The motor of a servo needs its pinion, 50,000 a year. Zero is the motor's front face, with the shaft pointing up.

The shaft is 1.5 mm across, knurled to 1.53 from 2.0 mm to its end at 4.2. A bearing boss covers it up to 1.5. The pinion is pressed on before the motor is fitted, and then passes up through a 5 mm hole into a space that ends at 5.1 mm.

It drives a brass wheel 9 mm away: 50 teeth, module 0.3, 20 degrees, shift -0.4, face from 2.9 to 3.8 mm, thinned 0.02 mm for a total backlash of 0.03. The motor runs at up to 19,700 rpm, reverses constantly and gives 5 mN m at stall.

Only 0.9 mm of tooth is in mesh, but the pinion must not slip on its shaft when the motor reverses. I therefore make it as long as the knurl, 2.2 mm, and let the grip set the length.

Ten teeth with a shift of +0.4 match the wheel. The tips are 3.84 mm across, so the pinion goes through the 5 mm hole on its shaft.

About 0.5 mm of metal remains between tooth root and bore. That ring is stretched by the 0.03 mm press and carries the fastest teeth in the gearbox, so it is 42CrMo4 rather than brass. The tooth load itself is small: 0.005 / 0.0015 = 3.3 N. A 0.1 mm chamfer at the lower end starts the shaft. Teeth and bore run straight through, so it is hobbed and reamed without a step.

CAD program (OpenSCAD, mm):

```openscad
/* Motor pinion, about the shaft's axis. The motor's front face, the brief's zero, is at z = 21.2 here. */

$fn = 96;
eps = 0.01;

PRESSURE_ANGLE = 20;
EDGE = 0.1;
MOTOR_SHAFT_D = 1.5;

// Motor pinion
tooth_module = 0.3;
teeth = 10;
shift = 0.4;
backlash = 0.01;
z0 = 23.2;
z1 = 25.4;

pitch_radius = tooth_module * teeth / 2;
tip_radius = pitch_radius + tooth_module * (1 + shift);
root_radius = pitch_radius - tooth_module * (1.25 - shift);
base_radius = pitch_radius * cos(PRESSURE_ANGLE);

function polar(radius, angle) = radius * [cos(angle), sin(angle)];

// Involute function, in degrees
function inv(angle) = tan(angle) * 180 / PI - angle;

// Half the gap's angle at a radius
at_pitch = (90 - (2 * shift * tan(PRESSURE_ANGLE) - backlash / tooth_module) * 180 / PI) / teeth;
function half_gap(radius) =
    at_pitch - inv(PRESSURE_ANGLE) + inv(acos(min(base_radius / radius, 1)));

function flank(radius, side) = polar(radius, side * half_gap(radius));

// Points on the arc from a through b to c
function arc(a, b, c, steps = 12) =
    let (
        u = b - a,
        v = c - a,
        centre = a + [v.y * (u * u) - u.y * (v * v), u.x * (v * v) - v.x * (u * u)] / (2 * cross(u, v)),
        p = a - centre,
        q = c - centre,
        start = atan2(p.y, p.x),
        sweep = atan2(cross(p, q), p * q)
    )
    [for (i = [0 : steps]) centre + polar(norm(p), start + sweep * i / steps)];

// The gap between two involute teeth of a spur gear, on +X
module tooth_gap() {
    foot = max(base_radius, root_radius);
    past = tip_radius + 0.02;
    middle = (foot + tip_radius) / 2;
    polygon(concat(
        arc(flank(root_radius, -1), [root_radius, 0], flank(root_radius, 1)),
        arc(flank(foot, 1), flank(middle, 1), flank(past, 1)),
        [[tip_radius + tooth_module, 0]],
        arc(flank(past, -1), flank(middle, -1), flank(foot, -1))
    ));
}

// The shaft's hole, countersunk at the lower face
module bore() {
    r = MOTOR_SHAFT_D / 2;
    rotate_extrude()
        polygon([
            [0, -eps],
            [r + EDGE + eps, -eps],
            [r, EDGE],
            [r, z1 - z0 + eps],
            [0, z1 - z0 + eps]
        ]);
}

module pinion() {
    difference() {
        linear_extrude(z1 - z0)
            difference() {
                circle(tip_radius);
                // A tooth on +X
                for (i = [0 : teeth - 1])
                    rotate((i + 0.5) * 360 / teeth)
                        tooth_gap();
            }
        bore();
    }
}

translate([0, 0, z0])
    pinion();
```
